Background: a fan's clamp has to hold both flat boards and round tent poles. This piece is the gripping face of its upper jaw.

- The jaw offers a flat face, 13 mm above the pivot axis. Lengths run forward from that axis.
- Ribs of the jaw, 35 mm long and 1.6 mm thick, cross the face. Those at 51 and 41.5 mm reach down 3 mm; those at 32 and 14.5 mm reach down 6 mm. Thinner ribs, 1.15 mm thick, run lengthwise at 9.7 and 16.1 mm either side of the middle: from 51 to 32 mm they reach down 3 mm, and from 14.5 to 10.5 mm they reach down 6 mm.
- Boards 16 to 42 mm thick need a flat seat and a stop for their edge; pressure up to 70 N.
- Poles 16 to 25 mm in diameter lie across the jaw, and must not roll out; pressure up to 150 N.
- In the fan's desk stand the pad drops into a seat 47.4 mm wide, which starts at 59.3 mm, 5 mm below the jaw's face. From 35.2 mm rearward the seat is 41 mm wide and 8.5 mm below it.
- Must not slip on or mark furniture.
- Yearly need: 200,000.

Grip without marks calls for rubber, and natural rubber moulds well in this shape. It must be a non-staining compound, as the antioxidants in common black rubber can discolour lacquer. The front part is a flat, 47 mm wide and 5 mm thick, that fills the stand's seat with 0.2 mm of play a side.

Behind the flat come two round lips of 2.5 mm radius, built over the jaw's deep ribs. The front one is the stop for a board's edge. Between them lies the pole's groove. The lips' centres are 17.5 mm apart, so a 16 mm pole rests on both lips and stays nearly 2 mm clear of the web between them. A 25 mm pole sits less deep between the same lips. Every pole therefore has two lines of contact and can't roll.

The lips are 40 mm wide, to pass the stand's narrower step. They reach 8 mm below the jaw's face, which leaves 0.5 mm there.

Slots take all of the jaw's ribs, which carry the sideways load; glue only keeps the pad on. The mould parts at the glued back, where flash is hidden.

The model, in FreeCAD:

```python
"""Upper pad, placed as in the fan: z is up and y runs rearward. The jaw's pivot axis lies along x, at y = 31, z = 38."""

import FreeCAD as App
import Part
from FreeCAD import Vector

JAW_NOSE = -28
JAW_W = 48
SEAT_Z = 46
PAD_T = 5
PAD_L = 26
PAD_CORNER = 3.5
UPPER_FACE = SEAT_Z + PAD_T
POLE_Y, LIP_SPAN, LIP_Z, LIP_R, PAD_WEB, GRIP_W = 7.75, 17.5, 45.5, 2.5, 1.5, 40
LIPS = (POLE_Y - LIP_SPAN / 2, POLE_Y + LIP_SPAN / 2)
KEY_L, KEY_T, KEY_DEPTH = 35, 1.6, 3  # ribs of the jaws stand in slots of the pads
SPRING_PITCH = 3.1
LEG_SLOPES = {1: 24, -1: -10}
SPRING_WRAP = 10 * 360 + 180 - LEG_SLOPES[1] + LEG_SLOPES[-1]
SPRING_X = SPRING_PITCH * SPRING_WRAP / 720
UPPER_RIBS = (-SPRING_X, -9.7, 9.7, SPRING_X)
UPPER_KEYS = [(-20, UPPER_FACE - KEY_DEPTH), (-10.5, UPPER_FACE - KEY_DEPTH), *[(y, LIP_Z - 0.5) for y in LIPS]]  # y, z of the tip


def rib(length, low, high, width):
    """A rib along x that is width thick at z = low and thickens toward z = high by its draft."""
    root = width + abs(high - low) * 0.021
    x = -length / 2
    outline = Part.makePolygon([
        Vector(x, -width / 2, low),
        Vector(x, width / 2, low),
        Vector(x, root / 2, high),
        Vector(x, -root / 2, high),
        Vector(x, -width / 2, low),
    ])
    return Part.Face(outline).extrude(Vector(length, 0, 0))


def upper_keys():
    """The ribs that stand in the upper pad. Those along the jaw brace the two that carry its lips."""
    root, (first, shallow), (last, deep) = UPPER_FACE + 0.5, UPPER_KEYS[0], UPPER_KEYS[-1]
    keys = [rib(KEY_L, tip, root, KEY_T).translated(Vector(0, y, 0)) for y, tip in UPPER_KEYS]
    for start, end, tip in ((first, LIPS[0], shallow), (last, last + 4, deep)):
        brace = rib(end - start, tip, root, 1.15).rotated(Vector(0, 0, 0), Vector(0, 0, 1), 90)
        keys += [brace.translated(Vector(x, (start + end) / 2, 0)) for x in UPPER_RIBS]
    return keys


pad = Part.makeBox(JAW_W - 1, PAD_L, PAD_T, Vector(-(JAW_W - 1) / 2, JAW_NOSE + 0.2, SEAT_Z))
pad = pad.makeFillet(PAD_CORNER, [e for e in pad.Edges if e.BoundBox.ZLength > PAD_T / 2])

# the pole's groove
web = Part.makeBox(GRIP_W, LIP_SPAN, PAD_WEB, Vector(-GRIP_W / 2, LIPS[0], UPPER_FACE - PAD_WEB))
pad = pad.fuse(web)
for y in LIPS:
    x = -GRIP_W / 2
    front, rear = Vector(x, y - LIP_R, LIP_Z), Vector(x, y + LIP_R, LIP_Z)
    sides = Part.makePolygon([
        front,
        Vector(x, y - LIP_R, UPPER_FACE),
        Vector(x, y + LIP_R, UPPER_FACE),
        rear,
    ])
    tip = Part.Arc(rear, Vector(x, y, LIP_Z - LIP_R), front).toShape()
    lip = Part.Face(Part.Wire(sides.Edges + [tip])).extrude(Vector(GRIP_W, 0, 0))
    pad = pad.fuse(lip)
pad = pad.removeSplitter()

for key in upper_keys():
    pad = pad.cut(key)

result = pad.removeSplitter()
Part.show(result)
```
